With the power off, the user turns an instrument's table by hand from the back of its motor.

- The motor's rear shaft is 6.35 mm in diameter and stands out 17 mm, with a flat 0.5 mm deep along its last 13 mm.
- Turning the loaded table takes up to 0.56 N m at this shaft.
- The part spins at 750 rpm whenever the motor runs, next to people's hands, so nothing may stick out from it.
- It must come off for a motor change.
- 40 a year.

I turn the knob from aluminium bar, with a 32 mm disc to grip and an 18 mm hub to hold the shaft. At the disc's rim, 0.56 N m takes 0.56 / 0.016 = 35 N, which fingers manage on a straight knurl 0.2 mm deep. The disc is 7 mm thick.

The bore takes the 13 mm of shaft that has the flat, so the knob stands 4 mm clear of the motor. It is blind, which leaves the outer face closed and smooth.

An M3 set screw through the hub bears on the flat and comes loose with a key. A 4 mm screw lies about 2 mm below the hub's surface, so there is nothing to catch a finger at speed. The edges are chamfered.

CAD program (build123d, mm):

```python
"""Azimuth knob. Z is the motor shaft's axis and points to the motor; the hub's open end is at Z = 0, and the disc lies at -Z."""

import math
from collections import namedtuple
from build123d import *

LEAD_IN = 0.5  # chamfer on seats and spigots
PRESS = 0.006  # k5: on the diameter of a journal that a ball bearing is pressed on
NIP = 0.2  # a clamp ring meets its bearing this much before its seat; 0.04 is left with the narrowest bearing in the deepest seat
Thread = namedtuple("Thread", "pitch core clear counterbore head key")  # ISO 261, ISO 273, DIN 974, ISO 4762
METRIC = {2: Thread(0.4, 1.6, 2.4, 4.3, 3.8, 1.5), 2.5: Thread(0.45, 2.05, 2.9, 5, 4.5, 2), 3: Thread(0.5, 2.5, 3.4, 6.5, 5.5, 2.5),
          4: Thread(0.7, 3.3, 4.5, 8, 7, 3), 5: Thread(0.8, 4.2, 5.5, 10, 8.5, 4), 6: Thread(1, 5, 6.6, 11, 10, 5)}
SUNK_HEAD = 2.24  # ISO 10642: head diameter over thread diameter
DOWEL_D = 4
DOWEL_HOLE = 6.2
TEETH = 180
RIM = 0.2
TABLE_GAP = 0.5
FLAG_T, FLAG_PLAY, FLAG_SCREWS = 4, 0.4, (0, 110, 230)  # the uneven screws let the ring go on one way only
BOARD_T = 1.6
BOARD_SCREWS = 25
ROOM, ROOM_FLOOR, WIRE_HOLE = (19, 12), 6, 11  # the room for the board's parts in the motor bracket
BLOCK_SCREW_X = 15.5
BLOCK_SCREWS = 7
DSUB_X = -4.5
KNOB_DISC, KNURL_PITCH, KNURL_DEPTH = 7, 1.2, 0.2


class Large:
    """The 200 mm stage. Z is the table's axis, from the housing's underside; the worm lies along Y, with the motor at -Y."""
    name = "Azimuth"
    half, height, corner = 100, 55, 32
    side, front_corner, rear_corner = 85, 25, 13  # the face that takes the worm carrier, and its two cut corners
    bolts, bolt_sink = 150, 38
    dowels = 160
    table_d, face_d, top, bore, ticks = 200, 190, 75, 90, 360
    grid = 25  # of the table's M6 holes
    hub_d, spigot_d, relief_d, relief_hub, relief_h = 122, 96, 186, 126, 7
    table_screw, table_screw_l, table_pcd, table_start, table_sink = 6, 20, 106, 0, 24
    cavity_d, under_d, window = 186, 127, 82
    bearing, bearing_z = (110, 135, 12), 5.5  # crossed roller bearing RB11012
    outer_ring, outer_pcd, outer_screw, outer_screw_l = (127, 162, 4), 146, 4, 12
    inner_ring, inner_pcd, inner_screw, inner_screw_l, inner_sunk = (90, 117, 4), 101, 3, 10, True
    screws = 8  # in each ring
    shoulder_d, flange_d, flange_t = 118, 140, 6
    wheel_pcd, wheel_screw, wheel_screw_l, wheel_sink = 131, 4, 12, 0
    module, face, web_d, web_h, flag_r = 1, 10, 156, 3, 84
    flag_d, board_pad, wall_cut = 176, 4.5, 12  # the field at the Hall latch is 25 mT, and turns over at 14 mT a degree
    worm_d, worm_l, worm_z, collar_d = 15, 30, 27.5, 11
    worm_bearing, far_fit = (8, 19, 6), PRESS  # 719/8 AC, face to face: each bears 1500 N of thrust, and a stall gives 720
    far, near, worm_end = 28, -40, -91  # the worm's two shoulders and its driven end, which stops short of the coupling's flexing element
    mouth, nut_d, nut_thread, nut_pins, nut_pin_d, neck_d, neck_l = -60, 20, 10, 15.5, 2, 12, 17
    carrier_x, carrier_end, carrier_corner, carrier_gap = 110, 76, 14, 0.5
    wheel_slots, wheel_slot_w, wheel_slot_z = ((72, 87.2), (56, 93)), 26, 33  # length and floor of each step
    pull_y, push_y, adjust_z, guide_y, guide_z = 54, 45, (7, 48), 25, 9
    coupling_d, coupling_l, coupling_y = 30, 30, -78.5
    motor_y, motor_w, motor_l, motor_holes, pilot_d, shaft_d, shaft_l = -123, 57, 98, 47.14, 38.1, 6.35, 24  # NEMA 23
    motor_flange = 5
    bracket_x, bracket_z, plate_t, plate_size, plate_r = (-30, 54), (0, 55), 12, (57, 55), 2
    bracket_screw, bracket_screw_l, bracket_sink, bracket_screws = 6, 20, 11, [(-19, 8), (43, 8), (-19, 47), (43, 47)]
    block_x, block_z, sight_y, sight_d, pipe_l = 9, 31, -112, 4, 20
    bracket_dowels = [(32, 8), (-8, 8)]
    knob_d, knob_hub, knob_l, knob_bore, knob_gap = 32, 18, 19, 13, 4
    rated, peak = 30, 65  # N m at the table


class Small:
    """The 100 mm stage of pitch and roll, in the same frame."""
    name = "Stage"
    half, height, corner = 49, 35, 7
    side, notch_x, notch_r = 60, 36, 5.5  # the worm's side, and the notch that holds the coupling
    bolts, bolt_sink = 84, 25
    dowels = 84
    side_holes, side_holes_z = 64, (10, 24.5)
    table_d, face_d, top, bore, ticks = 100, 92, 48, 30, 180
    grid, small_holes = 12.5, 35  # of the table's M4 holes, and the square of its M3 holes
    hub_d, spigot_d = 72, 38
    table_screw, table_screw_l, table_pcd, table_start, table_sink = 4, 14, 63, 45, 4.4  # DIN 974: the heads lie under the mounting face
    cavity_d, under_d = 93, 58
    bearing, bearing_z = (40, 65, 10), 6  # crossed roller bearing RB4010
    outer_ring, outer_pcd, outer_screw, outer_screw_l = (58, 85, 3), 73, 3, 8
    inner_ring, inner_pcd, inner_screw, inner_screw_l, inner_sunk = (30.4, 47, 3), 35.2, 2.5, 8, False
    screws = 6  # in each ring
    shoulder_d, flange_d, flange_t = 48, 72, 5.5
    wheel_pcd, wheel_screw, wheel_screw_l, wheel_sink = 60, 3, 8, 3.2
    module, face, web_d, web_h, flag_r = 0.5, 7, 72, 1, 40
    flag_d, board_pad, wall_cut = 87, 0, 7  # the field at the Hall latch is 65 mT, and turns over at 37 mT a degree
    worm_d, worm_l, worm_z, collar_d = 10, 16, 25, 7.4
    worm_bearing, far_fit = (5, 13, 4), -0.004  # 719/5 AC, face to face: each bears 900 N of thrust, and a stall gives 490
    far, near, worm_end = 21, -21, -47
    mouth, nut_d, nut_thread, nut_pins, nut_pin_d, neck_d, neck_l = -33, 14, 5, 9.2, 1.5, 0, 0
    sleeve_d, sleeve_end, eccentric, spanner_slot = 17, 34, 0.3, (3, 1.5)  # with the drive off, 8 degrees of turn close the mesh, and at 25 the thread bottoms
    lock_y, lock_groove = 30, (15, 4.15)  # the lock screw bears in a groove of the sleeve's solid end; its key passes beside the crossbar
    coupling_d, coupling_l, coupling_y = 25, 24, -36
    motor_y, motor_w, motor_l, motor_holes, pilot_d, shaft_d, shaft_l = -67, 42.3, 56, 31, 22, 5, 18  # NEMA 17
    motor_cap = 8.5
    bracket_x, bracket_z, plate_t, plate_size, plate_r = (-28, 28), (6, 34), 4.5, (42, 42), 4
    bracket_screw, bracket_screw_l, bracket_sink, bracket_screws = 4, 16, 10, [(-21, 12), (21, 12)]
    block_x, block_z, sight_y, sight_d, pipe_l = 0, 25, -53.5, 2.5, 5.5
    bracket_dowels = [(13, 11), (-13, 11)]
    knob_d, knob_hub, knob_l, knob_bore, knob_gap = 24, 13, 14, 14, 1
    rated, peak = 8, 22  # N m at the table


for s in (Large, Small):
    s.wheel_d = TEETH * s.module
    s.centres = (s.wheel_d + s.worm_d) / 2
    s.rim_d = s.wheel_d + 2 * (1 + RIM) * s.module
    s.throat_r = s.worm_d / 2 - s.module
    s.lead = math.pi * s.module
    s.lead_angle = math.degrees(math.atan(s.module / s.worm_d))  # under 5 degrees: the worm holds without power
    s.bearing_top = s.bearing_z + s.bearing[2]
    s.floor = s.bearing_top - NIP
    s.wheel_top = s.worm_z + s.face / 2
    s.flange_top = s.wheel_top + s.flange_t
    s.rim_z = s.height + TABLE_GAP
    s.nut_y = s.near - s.worm_bearing[2]
    s.nut_l = s.nut_y - s.mouth
    s.seat_depth = s.far + s.worm_bearing[2] - s.mouth
    s.ring_relief = s.worm_bearing[1] - 2  # shoulders bear on the outer rings only
    s.bracket_t = -s.motor_y - s.half
    s.nut_nose = s.worm_bearing[1] - 0.4
    s.board_y = s.board_pad - s.half
    s.flag = (s.flange_d + FLAG_PLAY, s.flag_d, FLAG_T)
    s.flag_angle = math.degrees(math.atan2(s.board_y + BOARD_T, s.block_x))  # the strips' seam faces the Hall latch at home
    s.journal, s.far_journal = s.worm_bearing[0] + PRESS, s.worm_bearing[0] + s.far_fit
    s.dowel_points = [(x, -s.half, z) for x, z in s.bracket_dowels]
    s.bracket_slot = (s.dowel_points[1], "+X", "+Y")
    s.dowel_slot = ((0, -s.dowels / 2, 0), "+Y", "+Z")
    s.flat = s.shaft_d / 2 - 0.5
YOKE_DOWELS = 130
WAYS = {"+X": (1, 0, 0), "-X": (-1, 0, 0), "+Y": (0, 1, 0), "-Y": (0, -1, 0), "+Z": (0, 0, 1), "-Z": (0, 0, -1)}
Holes = namedtuple("Holes", "way points d depth through tap thread head sink cone reamed", defaults=(False, 0, 0, 0, 0, False, False))


def tapped(way, points, m, thread, through=False):
    """Blind holes are drilled three pitches deeper than their thread."""
    return Holes(way, points, METRIC[m].core, thread + (0 if through else 3 * METRIC[m].pitch), through, m, thread)


def cleared(way, points, m, depth, sink=0):
    return Holes(way, points, METRIC[m].clear, depth, True, head=METRIC[m].counterbore if sink else 0, sink=sink)


def countersunk(way, points, m, depth):
    return Holes(way, points, METRIC[m].clear, depth, True, head=SUNK_HEAD * m, cone=True)


def dowelled(way, points):
    return Holes(way, points, DOWEL_D, DOWEL_HOLE, reamed=True)


def polar(r, angle):
    return r * math.cos(math.radians(angle)), r * math.sin(math.radians(angle))


def circle_of(count, pcd, z, start=0):
    return [(*polar(pcd / 2, start + 360 * k / count), z) for k in range(count)]


def corners(length, width, z):
    return [(i * length / 2, j * width / 2, z) for i, j in ((1, 1), (-1, 1), (-1, -1), (1, -1))]


def all_round(points, z):
    """The points, repeated every quarter turn."""
    return [(x * c - y * n, x * n + y * c, z) for c, n in ((1, 0), (0, 1), (-1, 0), (0, -1)) for x, y in points]


def adjusters(x, y):
    return [(x, j * y, z) for z in Large.adjust_z for j in (-1, 1)]


for s in (Large, Small):
    s.housing_holes = {
        "clamp ring": tapped("+Z", circle_of(s.screws, s.outer_pcd, s.floor), s.outer_screw, s.outer_screw_l - s.outer_ring[2] + 2),
        "motor bracket": tapped("-Y", [(x, -s.half, z) for x, z in s.bracket_screws], s.bracket_screw, s.bracket_screw + 6),
        "bracket dowels": dowelled("-Y", s.dowel_points[:1])}
    s.spindle_holes = {
        "wheel": cleared("+Z", circle_of(s.screws, s.wheel_pcd, s.flange_top), s.wheel_screw, s.flange_t, s.wheel_sink),
        "table": tapped("+Z", circle_of(4, s.table_pcd, s.flange_top, s.table_start), s.table_screw, *((10, False) if s is Large else (s.flange_t, True))),
        "clamp ring": tapped("-Z", circle_of(s.screws, s.inner_pcd, s.bearing_z + NIP), s.inner_screw, 7)}
    s.wheel_holes = {
        "spindle": tapped("+Z", circle_of(s.screws, s.wheel_pcd, s.face / 2), s.wheel_screw, s.face - s.web_h, True),
        "flag": tapped("+Z", [(*polar(s.flag_r, s.flag_angle + turn), s.face / 2) for turn in FLAG_SCREWS], 2, s.face, True)}
    s.outer_ring_holes = {"housing": countersunk("+Z", circle_of(s.screws, s.outer_pcd, s.outer_ring[2]), s.outer_screw, s.outer_ring[2])}
    s.inner_ring_holes = {"spindle": (countersunk if s.inner_sunk else cleared)("+Z", circle_of(s.screws, s.inner_pcd, s.inner_ring[2]), s.inner_screw, s.inner_ring[2])}
    s.table_holes = {"spindle": cleared("+Z", circle_of(4, s.table_pcd, s.top, s.table_start), s.table_screw, s.top - s.flange_top, s.table_sink)}
    s.flag_holes = {"wheel": cleared("+Z", [(*polar(s.flag_r, turn), FLAG_T) for turn in FLAG_SCREWS], 2, FLAG_T)}
    s.nut_holes = {"pin spanner": Holes("-Z", circle_of(2, s.nut_pins, 0), s.nut_pin_d, 2.5)}
    s.motor_points = [(s.centres + x, s.motor_y + s.plate_t, s.worm_z + z) for x, z, _ in corners(s.motor_holes, s.motor_holes, 0)]
    s.bracket_holes = {
        "housing": cleared("-Y", [(x, s.motor_y, z) for x, z in s.bracket_screws], s.bracket_screw, s.bracket_t, s.bracket_sink),
        "motor": tapped("+Y", s.motor_points, 4, s.plate_t, True) if s is Large else countersunk("+Y", s.motor_points, 3, s.plate_t),
        "connector block": tapped("-Y", [(s.block_x + BLOCK_SCREW_X, s.motor_y, s.block_z + j * BLOCK_SCREWS / 2) for j in (-1, 1)], 2.5, 6),
        "sensor board": tapped("+Y", [(s.block_x + i * BOARD_SCREWS / 2, s.board_y, s.block_z) for i in (-1, 1)], 2.5, 5.5),
        "housing dowels": dowelled("+Y", s.dowel_points),
        "sensor leads": Holes("-Y", [(s.block_x + DSUB_X / 2, s.motor_y, s.block_z)], WIRE_HOLE, ROOM_FLOOR, True),
        "home lamp": Holes("+Z", [(s.block_x, s.sight_y, s.bracket_z[1])], s.sight_d, s.bracket_z[1] - s.block_z - ROOM[1] / 2, True)}
    s.knob_holes = {"set screw": tapped("+X", [(s.knob_hub / 2, 0, (KNOB_DISC - s.knob_l) / 2)], 3, s.knob_hub / 2 - s.flat, True)}
YOKE_RING = [(2 * Large.grid, -Large.grid), (2 * Large.grid, Large.grid)]
Large.housing_holes |= {
    "base plate": cleared("+Z", corners(Large.bolts, Large.bolts, Large.height), 6, Large.height, Large.bolt_sink),
    "carrier": tapped("+X", adjusters(Large.side, Large.pull_y), 4, 12),
    "carrier guides": dowelled("+X", [(Large.side, j * Large.guide_y, Large.guide_z) for j in (-1, 1)]),
    "base dowels": dowelled("-Z", circle_of(1, Large.dowels, 0, 90))}
Large.table_holes |= {
    "yoke plate": tapped("+Z", all_round(YOKE_RING, Large.top), 6, 13.5),
    "mounting grid": tapped("+Z", all_round([(i * Large.grid, j * Large.grid) for i, j in ((3, -1), (3, 0), (3, 1), (2, 1.5), (1.5, 1.5), (2, 2), (1.5, 2))], Large.top), 6, 6),
    "yoke dowels": dowelled("+Z", circle_of(2, YOKE_DOWELS, Large.top))}
Small.housing_holes |= {
    "adapter plate": cleared("+Z", corners(Small.bolts, Small.bolts, Small.height)[:3], 5, Small.height, Small.bolt_sink),
    "side mounting": tapped("+Y", [(i * Small.side_holes / 2, Small.half, z) for z in Small.side_holes_z for i in (-1, 1)], 4, 7),
    "sleeve lock": tapped("-Z", [(Small.centres, Small.lock_y, 0)], 4, Small.worm_z - Small.sleeve_d / 2, True)._replace(head=5, sink=6),
    "adapter dowels": dowelled("-Z", circle_of(1, Small.dowels, 0, 90))}
Small.table_holes |= {
    "payload M4": tapped("+Z", all_round([(2 * Small.grid, j * Small.grid) for j in (-1, 0, 1)], Small.top), 4, 9.5),
    "payload M3": tapped("+Z", corners(Small.small_holes, Small.small_holes, Small.top), 3, 6)}


def knob_outline(s):
    disc = KNOB_DISC - s.knob_l
    drilled, end = s.shaft_d - 0.2, -s.knob_bore - 1
    floor = [(s.shaft_d, end), (drilled, end), (drilled, end - 1), (0, end - 1), (0, -s.knob_l)] if s.knob_bore < s.knob_l else [(s.shaft_d, -s.knob_l)]
    return [*floor, (s.knob_d, -s.knob_l, LEAD_IN), (s.knob_d, disc, LEAD_IN), (s.knob_hub, disc), (s.knob_hub, 0, LEAD_IN), (s.shaft_d, 0, 0.3)]


def half_section(outline):
    """The (radius, z) corners of a turned outline, with its chamfers cut."""
    points, section = [Vector(p[0] / 2, p[1]) for p in outline], []
    for k, here in enumerate(points):
        beside = (points[k - 1], points[(k + 1) % len(points)])
        section += [here + (other - here).normalized() * outline[k][2] for other in beside] if len(outline[k]) == 3 else [here]
    return [(p.X, p.Y) for p in section]


def turned(outline):
    with BuildSketch(Plane.XZ) as section:
        Polygon(*half_section(outline), align=None)
    return section.sketch


def drill(patterns):
    """Cuts hole patterns into the part being built."""
    for h in patterns.values():
        with Locations(*[Plane(p, z_dir=WAYS[h.way]) for p in h.points]):
            if h.cone:
                CounterSinkHole(h.d / 2, h.head / 2, h.depth, 90)
            elif h.head:
                CounterBoreHole(h.d / 2, h.head / 2, h.sink, h.depth)
            else:
                Hole(h.d / 2, h.depth)
            if h.tap:
                Hole(h.tap / 2, h.thread)
            if h.reamed:
                Hole(h.d / 2 - 0.1, h.depth + 1)


s = Large

with BuildPart() as knob:
    revolve(turned(knob_outline(s)), Axis.Z)
    with BuildSketch(Plane.XY.offset(-s.knob_l)):
        with PolarLocations(s.knob_d / 2, round(math.pi * s.knob_d / KNURL_PITCH)):
            RegularPolygon(KNURL_DEPTH, 4)
    extrude(amount=KNOB_DISC, mode=Mode.SUBTRACT)  # straight knurl, DIN 82 RAA
    drill(s.knob_holes)

result = knob.part
```
